Pulled 5 mm back along its axis by one finger, this trigger opens an air valve in a pipette controller, through a 14.9×12.3 mm window with 3.65 mm corners in a 2 mm wall whose upper part leans 17° forward off square. Measured along the axis from the wall's outer face, the valve stem has its shoulder 5 mm in front, then a 4 mm shank barbed to 2.48 mm; a 6 mm clip and a 5.6 mm spring surround the stem, an 8 mm barrel ends 9 mm behind, a 14.6×2.6 mm bar at 11.5 mm must stop the trigger, and a 3×1.5 mm magnet rides 5 mm behind, its face 7.1 mm to one side, under a circuit board at 7.5 mm. At rest the spring's 3.2 N must close the valve, not press on the wall; a rough squeeze reaches 70 N, ethanol wipes it, and 20,000 are needed a year.

The trigger is a hollow ABS moulding, open at the back, because at full travel it has to pass over the 8 mm barrel. Its 1.4 mm walls leave 0.6 mm beside the barrel at the closest. Outside it measures 14.6 x 12 mm at the rear and narrows forward by 0.8° of draft, so the window guides it with 0.2 to 0.3 mm a side.

In a hard squeeze its rear edge lands on the bar at two places of 1.4 x 2.6 mm. All the force on one of them is 70 N / 3.6 mm² = 19 MPa, which ABS bears, and the stem is spared.

A 4.8 mm boss with a 2.4 mm hole presses on the stem's barbs. Thin ribs round it, bored to 6.2 mm, centre the spring and clear the clip.

Two side lugs keep the trigger from being pulled out. Their faces follow the wall's slant 0.4 mm behind it, so at rest the spring loads only the valve. One lug has a slot, open to the rear, for the magnet. The front is hollowed 0.9 mm for the fingertip.

The part in FreeCAD (millimetres):

```python
"""Trigger. Two lugs stand just behind the housing wall, so that the spring's force goes to the valve's seat; the one under the board carries the magnet."""

import FreeCAD as App
import Part
from FreeCAD import Vector
from math import cos, radians, tan

WALL = 2
DRAFT = 2
RAKE = 17  # the housing wall leans so much off square to the trigger's axis
PLAY = 0.1
RIB_DRAFT = 0.6
SKIN = 1.2
TRIGGER_W, TRIGGER_T, TRIGGER_R, TRIGGER_TIP, TRIGGER_END, TRIGGER_WALL, DISH_R, DISH = 14.6, 12, 3.5, 16.5, -6.5, 1.4, 28, 0.9
LUG_W, LUG_Z, LUG_PLAY, MAGNET_D, MAGNET_T = 5.4, 7.1, 0.4, 3, 1.5
CEILING = 14
SHOULDER = 5
SHANK_D = 2.4
SHANK_L = 4
CLIP_D = 6
ALONG_X = App.Placement(Vector(0, 0, 0), App.Rotation(Vector(0, 1, 0), 90)).toMatrix()


def polygon(points):
    return Part.Face(Part.makePolygon(points + points[:1]))


def turned(*points):
    """A solid of revolution about z, from (diameter, z)."""
    profile = polygon([Vector(d / 2, 0, z) for d, z in points])
    return profile.revolve(Vector(0, 0, 0), Vector(0, 0, 1), 360)


def rounded_rectangle(length, width, r, z):
    x, y = length / 2 - r, width / 2 - r
    corners = [(x, y), (-x, y), (-x, -y), (x, -y)]
    arcs = [Part.makeCircle(r, Vector(cx, cy, z), Vector(0, 0, 1), 90 * i, 90 * i + 90) for i, (cx, cy) in enumerate(corners)]
    edges = []
    for i, arc in enumerate(arcs):
        edges += [Part.makeLine(arcs[i - 1].Vertexes[-1].Point, arc.Vertexes[0].Point), arc]
    return Part.Wire(edges)


def rounded_block(length, width, r, z0, z1, taper):
    """A block with round corners that narrows from z0 to z1."""
    inset = abs(z1 - z0) * tan(radians(taper))
    return Part.makeLoft([
        rounded_rectangle(length, width, r, z0),
        rounded_rectangle(length - 2 * inset, width - 2 * inset, r - inset, z1),
    ], True, True)


def block(length, width, z0, z1, taper=RIB_DRAFT):
    """A rib or wall that narrows from z0 to z1."""
    wires = []
    for z, inset in ((z0, 0), (z1, abs(z1 - z0) * tan(radians(taper)))):
        x, y = length / 2 - inset, width / 2 - inset
        wires.append(Part.makePolygon([Vector(x, y, z), Vector(-x, y, z), Vector(-x, -y, z), Vector(x, -y, z), Vector(x, y, z)]))
    return Part.makeLoft(wires, True, True)


def post(d, z0, z1):
    """A boss or core pin of diameter d at z1, with draft toward z0."""
    return turned((0, z0), (d + 2 * abs(z1 - z0) * tan(radians(RIB_DRAFT)), z0), (d, z1), (0, z1))


def magnet_slot():
    r, z = (MAGNET_D + PLAY) / 2, LUG_Z - MAGNET_T
    x0, x1 = TRIGGER_END - MAGNET_D / 2, TRIGGER_END + MAGNET_D / 2
    outline = Part.Wire([
        Part.makeLine(Vector(x0, -r, z), Vector(x1, -r, z)),
        Part.Arc(Vector(x1, -r, z), Vector(x1 + r, 0, z), Vector(x1, r, z)).toShape(),
        Part.makeLine(Vector(x1, r, z), Vector(x0, r, z)),
        Part.Arc(Vector(x0, r, z), Vector(x0 - r, 0, z), Vector(x0, -r, z)).toShape(),
    ])
    return Part.Face(outline).extrude(Vector(0, 0, MAGNET_T))


wall, lean = -(WALL + LUG_Z * tan(radians(DRAFT))) / cos(radians(RAKE)) - LUG_PLAY, LUG_W / 2 * tan(radians(RAKE))

cap = rounded_block(TRIGGER_T, TRIGGER_W, TRIGGER_R, TRIGGER_END, TRIGGER_TIP + 1, 0.8).transformed(ALONG_X)
cap = cap.cut(Part.makeCylinder(DISH_R, 2 * TRIGGER_T, Vector(TRIGGER_TIP - DISH + DISH_R, 0, -TRIGGER_T)))
cap = cap.makeFillet(0.6, [e for e in cap.Edges if e.BoundBox.XMin > CEILING])

lugs = polygon([
    Vector(TRIGGER_END, LUG_W / 2, -LUG_Z),
    Vector(TRIGGER_END, -LUG_W / 2, -LUG_Z),
    Vector(wall - lean, PLAY - LUG_W / 2, -LUG_Z),
    Vector(wall + lean, LUG_W / 2 - PLAY, -LUG_Z),
]).extrude(Vector(0, 0, 2 * LUG_Z))
cap = cap.fuse(lugs).removeSplitter()

cavity = rounded_block(TRIGGER_T - 2 * TRIGGER_WALL, TRIGGER_W - 2 * TRIGGER_WALL, TRIGGER_R - TRIGGER_WALL, TRIGGER_END, CEILING, 0.8)
cap = cap.cut(cavity.transformed(ALONG_X))

cap = cap.fuse(post(SHANK_D + 2 * SKIN, CEILING, SHOULDER).transformed(ALONG_X)).removeSplitter()
for length, width in ((TRIGGER_T - 2, 1.3), (1.3, TRIGGER_W - 2)):  # ribs that centre the spring
    cap = cap.fuse(block(length, width, CEILING, 0).transformed(ALONG_X)).removeSplitter()

cap = cap.cut(turned((0, 0), (CLIP_D + 1.4, 0), (CLIP_D + 0.3, 1.5), (CLIP_D + 0.2, SHOULDER), (0, SHOULDER)).transformed(ALONG_X))
cap = cap.cut(turned((0, SHOULDER), (SHANK_D, SHOULDER), (SHANK_D, SHOULDER + SHANK_L), (SHANK_D - 0.2, CEILING), (0, CEILING)).transformed(ALONG_X))
cap = cap.cut(magnet_slot())

result = cap.removeSplitter()
Part.show(result)
```
